This part closes a small oven at 45 °C round a pressure sensor and carries the cut-out that guards it against overheating at 70 °C. It lies on an aluminium rim of 56 x 68 mm, inside insulation of 68.6 mm bore, under three M2.5 screws 31 mm from the axis at 0°, 120° and 240°; a 2 mm temperature probe passes at 180° on the same circle, and a 12.7 mm tube, which must not be touched, passes on the axis. A five-wire lead leaves 18.5 mm from the axis at 225° in a rubber grommet made for an 8 mm hole in a 1.5 mm panel, with plugs at least 11 mm wide already on both ends, and the 16 x 7 x 4 mm cut-out is bonded on top, centred 18 mm out at 90°; 1,000 caps are needed a year.

The lead comes with both plugs fitted, and neither passes an 8 mm hole. So the grommet's hole is open to the edge through a slot 4.5 mm wide, and the lead goes in sideways. The slot runs out between the probe and the screw at 240°, and leaves 4.3 mm of metal beside that screw's hole.

Everything else is a flat disc, laser cut from aluminium 5052-H32. Aluminium carries the oven's heat to the cut-out, which therefore feels the shell's temperature and not the air's. The sheet is 1.5 mm thick, as the grommet's groove requires.

The disc is 68 mm across, flush with the rim it lies on. The hole for the tube is 14 mm, which leaves 0.65 mm all round, so the cap puts no force on the sensor. The three screws and the probe share one hole size, 2.9 mm.

The model, in build123d:

```python
"""Shell cap."""

from math import cos, radians, sin
from build123d import *

UP = (Align.CENTER, Align.CENTER, Align.MIN)
CLEAR = {2.5: 2.9, 3: 3.4, 4: 4.5, 5: 5.5}  # clearance holes
SHELL_D = 68
SHELL_BORE = 56
CAP_T = 1.5
CAP_HOLE = 14
RIM_R = (SHELL_D + SHELL_BORE) / 4
WIRE_R, WIRE_ANGLE, WIRE_HOLE, WIRE_SLOT = 18.5, 225, 8, 4.5  # the cap's slot lets in the finished harness, which carries the grommet


def polar(r, angle):
    return r * cos(radians(angle)), r * sin(radians(angle))


CAP_HOLES = [polar(RIM_R, a) for a in (0, 120, 240)]
WIRE_AT = polar(WIRE_R, WIRE_ANGLE)

with BuildPart() as cap:
    Cylinder(SHELL_D / 2, CAP_T, align=UP)
    Hole(CAP_HOLE / 2)
    with Locations(WIRE_AT):
        Hole(WIRE_HOLE / 2)
        Box(SHELL_D / 2, WIRE_SLOT, CAP_T, rotation=(0, 0, WIRE_ANGLE), align=(Align.MIN, Align.CENTER, Align.MIN), mode=Mode.SUBTRACT)
    with Locations(*CAP_HOLES, (-RIM_R, 0)):
        Hole(CLEAR[2.5] / 2)

result = cap.part
```
